The scanner of a self-driving robot sits in a hole in a steel deck and must come out downward for service. This plate holds it there. Datum: scanner axis at the deck's underside, x forward.
- Scanner: 76 mm diameter, 190 g, base level with the deck's underside; four M3 threads, 6 mm deep, on a 40 mm square.
- Deck: 5 mm thick, with M4 threads at (-10, ±50).
- The scanner's plug leaves its rear at x -38 and must be reachable from below.
- The plate passes an opening in the floor plate below, x -42 to 42 and y ±101.
- Indoor use, driving shocks only; 300 a year.

The scanner weighs under 2 N, so access and screw lengths shape this plate, not stress. It is one flat piece of 3 mm steel, laser cut and zinc plated, with no bends.

A 52 mm square carries the four M3 screws. A band 32 mm wide and 116 mm long crosses it and reaches the deck's threads with 8 mm of steel beyond each hole centre. Both shapes end at x -26, so the plug at x -38 stays open to a hand from below, and the whole plate passes the floor opening.

With 3 mm of plate, an M4 × 8 screw fills the deck's 5 mm of thread and ends flush. An M3 × 8 enters the scanner by 5 of its 6 mm. The holes are plain clearance, 3.4 and 4.5 mm.

The model, in CadQuery:

```python
"""Lidar plate, drawn about the scanner's axis. Its underside is on z = 0; the deck's underside lies on its top, at z = 3."""

import cadquery as cq

LIDAR_X = 222
BRACKET_T = 3


def paired(*points):
    """Each point on the left, and its twin on the right."""
    return [(x, side * y) for x, y in points for side in (1, -1)]


def corners(dx, dy, at=(0, 0)):
    return [(at[0] + i * dx / 2, at[1] + j * dy / 2) for i in (1, -1) for j in (1, -1)]


LIDAR_PLATE_SCREWS, LIDAR_SCREWS = paired((LIDAR_X - 10, 50)), corners(40, 40)


def lidar_plate_flat():
    """Carries the lidar in the deck's hole, from below."""
    strip = (
        cq.Workplane("XY", origin=(LIDAR_PLATE_SCREWS[0][0] - LIDAR_X, 0, 0))
        .box(32, 2 * LIDAR_PLATE_SCREWS[0][1] + 16, BRACKET_T, centered=(True, True, False))
        .edges("|Z")
        .fillet(4)
    )
    return (
        cq.Workplane("XY")
        .box(52, 52, BRACKET_T, centered=(True, True, False))
        .edges("|Z")
        .fillet(4)
        .union(strip)
        .faces(">Z")
        .workplane(origin=(0, 0, 0))
        .pushPoints(LIDAR_SCREWS)
        .hole(3.4)
        .faces(">Z")
        .workplane(origin=(-LIDAR_X, 0, 0))
        .pushPoints(LIDAR_PLATE_SCREWS)
        .hole(4.5)
    )


result = lidar_plate_flat()
```
